The round skirt of a robot is made of four painted panels, 3 mm thick and 212 mm in outer radius, whose wall can vary by 0.3 mm. Where two of them meet, with a gap of 1.8 mm, this part holds both edges and hides the joint. Panels slide in from below. Each is then fixed by an M3 screw 4° from the joint, 8 mm above the floor plate's top.

The part stands on that floor plate and reaches the deck 152 mm above it. Both have a hole for an M6 screw on a radius of 194 mm, in line with the joint; the screws reach in 15 mm from below and 14 mm from above. A band outside the skirt covers everything up to 19 mm above the floor plate and needs the skirt's surface clear there. The skirt is knocked by furniture and wiped with disinfectant. Four per robot make 800 a year.

The section is the same all the way up, so I extrude it: an H with a screw port behind. 800 pieces of 152 mm are only about 120 m a year, but a die for a small profile is cheap, and one length replaces a welded or screwed stack. 6063-T6 extrudes cleanly and takes white powder coat.

Between the face and the back is a groove of 3.8 mm. The extra 0.8 mm over the panel takes both coats and the scatter of the formed wall. The web is 1.2 mm, inside the 1.8 mm gap. The face is 21 mm wide and 1 mm thick. The back is 42 mm wide and 3 mm thick, because the panel screws thread into it 14.6 mm from the middle.

The port lies on the 194 mm radius and is tapped M6 for 22 mm at each end, so the strip also ties floor and deck together. Milling removes the face for the lowest 19.5 mm, where the band needs the room, and at the top, where it ends in a round.

The part in FreeCAD (millimetres):

```python
"""Seam strip, placed as in the robot, at a joint that faces -y: z is the robot's axis, heights are above the ground, and the floor plate's top is at 94."""

import math
import FreeCAD as App
import Part
from FreeCAD import Vector

SKIRT_R = 212
SKIRT_WALL = 3
STRIP_W, STRIP_TOP, STRIP_FACE, STRIP_WEB, STRIP_PLAY = 21, 224, 1, 1.2, 0.8  # the play takes both coats and 0.3 of scatter in the formed wall
STRIP_BACK_W, STRIP_BACK_T, STRIP_SCREW_R, PANEL_SCREW_ANGLE, PANEL_SCREW_Z = 42, 3, 194, 4, 102
BAND_TOP = 113
FLOOR_Z, FLOOR_T = 84, 10
FLOOR_TOP = FLOOR_Z + FLOOR_T
LIDAR_DECK_Z = 246
PORT_D = 11
PORT_SLIT = 2.4
PORT_THREAD = 22
PITCH = {3: 0.5, 4: 0.7, 5: 0.8, 6: 1, 8: 1.25, 10: 1.5, 12: 1.75}
LEAD_IN = 0.5
FAR = 600


def around(r, angle):
    return r * math.sin(math.radians(angle)), -r * math.cos(math.radians(angle))


def panel_screws(half_angle):
    """Two panel screws, one on each side of -y, PANEL_SCREW_ANGLE inside half_angle; at a joint each belongs to another panel."""
    depth = SKIRT_WALL + STRIP_BACK_T + 1
    screws = []
    for side in (-1, 1):
        angle = side * (half_angle - PANEL_SCREW_ANGLE)
        start = Vector(*around(SKIRT_R - depth, angle), PANEL_SCREW_Z)
        screws.append(Part.makeCylinder(3 / 2, depth, start, Vector(*around(1, angle), 0)))
    return screws


def port_rod(d, z0, z1):
    """A rod on the screw port's axis, its seam turned into the slit."""
    cylinder = Part.makeCylinder(d / 2, z1 - z0, Vector(0, -STRIP_SCREW_R, z0))
    cylinder.rotate(Vector(0, -STRIP_SCREW_R, 0), Vector(0, 0, 1), 90)
    return cylinder


def arc_band(y, r_in, r_out, width, side):
    """The area between two arcs around (0, y) that pass through -y; their ends are width apart, on the given side of the centre."""
    ends, edges = [], []
    for r in (r_in, r_out):
        end_y = y + side * math.sqrt(r**2 - (width / 2) ** 2)
        left, right = Vector(-width / 2, end_y, 0), Vector(width / 2, end_y, 0)
        ends.append((left, right))
        edges.append(Part.Arc(left, Vector(0, y - r, 0), right).toShape())
    (left_in, right_in), (left_out, right_out) = ends
    inner, outer = edges
    return Part.Face(Part.Wire([inner, Part.makeLine(right_in, right_out), outer, Part.makeLine(left_out, left_in)]))


def screw_port(screw=6, boss=PORT_D, slit=PORT_SLIT):
    """In an extruded section: a boss at the screw's core size, slit toward +y."""
    return arc_band(-STRIP_SCREW_R, (screw - PITCH[screw]) / 2, boss / 2, slit, 1)


def web(width, r_in, r_out):
    return Part.Face(Part.makePolygon([
        Vector(-width / 2, -r_out, 0),
        Vector(width / 2, -r_out, 0),
        Vector(width / 2, -r_in, 0),
        Vector(-width / 2, -r_in, 0),
        Vector(-width / 2, -r_out, 0),
    ]))


def strip_section():
    """An H with a screw port behind it: the edges of two panels slide up between its face and its back."""
    faces = []
    for r, thickness, width in ((SKIRT_R + STRIP_PLAY, STRIP_FACE, STRIP_W), (SKIRT_R - SKIRT_WALL - STRIP_BACK_T, STRIP_BACK_T, STRIP_BACK_W)):
        faces.append(arc_band(0, r, r + thickness, width, -1))
    web_start = STRIP_SCREW_R + 4  # inside the wall of the screw port
    faces.append(web(STRIP_WEB, web_start, SKIRT_R + STRIP_PLAY + STRIP_FACE / 2))
    faces.append(web(STRIP_BACK_T, web_start, SKIRT_R - SKIRT_WALL - 1))
    faces.append(screw_port())
    return faces


def strip_face_outline(y):
    """What is left of the face; x across, z up."""
    x, r = (STRIP_W + 1) / 2, STRIP_W / 2 - 0.5
    bottom, shoulder = BAND_TOP + LEAD_IN, STRIP_TOP - r
    mid_x, mid_z = x - r + r * math.sqrt(0.5), shoulder + r * math.sqrt(0.5)
    return Part.Face(Part.Wire([
        Part.makeLine(Vector(-x, y, bottom), Vector(x, y, bottom)),
        Part.makeLine(Vector(x, y, bottom), Vector(x, y, shoulder)),
        Part.Arc(Vector(x, y, shoulder), Vector(mid_x, y, mid_z), Vector(x - r, y, STRIP_TOP)).toShape(),
        Part.makeLine(Vector(x - r, y, STRIP_TOP), Vector(r - x, y, STRIP_TOP)),
        Part.Arc(Vector(r - x, y, STRIP_TOP), Vector(-mid_x, y, mid_z), Vector(-x, y, shoulder)).toShape(),
        Part.makeLine(Vector(-x, y, shoulder), Vector(-x, y, bottom)),
    ]))


solids = []
for face in strip_section():
    face.translate(Vector(0, 0, FLOOR_TOP))
    solids.append(face.extrude(Vector(0, 0, LIDAR_DECK_Z - FLOOR_TOP)))
strip = solids[0].multiFuse(solids[1:]).removeSplitter()

face_y = -(SKIRT_R - LEAD_IN)
trim = Part.makeBox(FAR, SKIRT_WALL, FAR, Vector(-FAR / 2, face_y - SKIRT_WALL, -FAR / 2))
trim = trim.cut(strip_face_outline(face_y).extrude(Vector(0, -SKIRT_WALL, 0)))
strip = strip.cut(trim)

strip = strip.cut(port_rod(6, LIDAR_DECK_Z - PORT_THREAD, LIDAR_DECK_Z))
strip = strip.cut(port_rod(6, FLOOR_TOP, FLOOR_TOP + PORT_THREAD))
for screw in panel_screws(2 * PANEL_SCREW_ANGLE):
    strip = strip.cut(screw)

result = strip.removeSplitter()
Part.show(result)
```
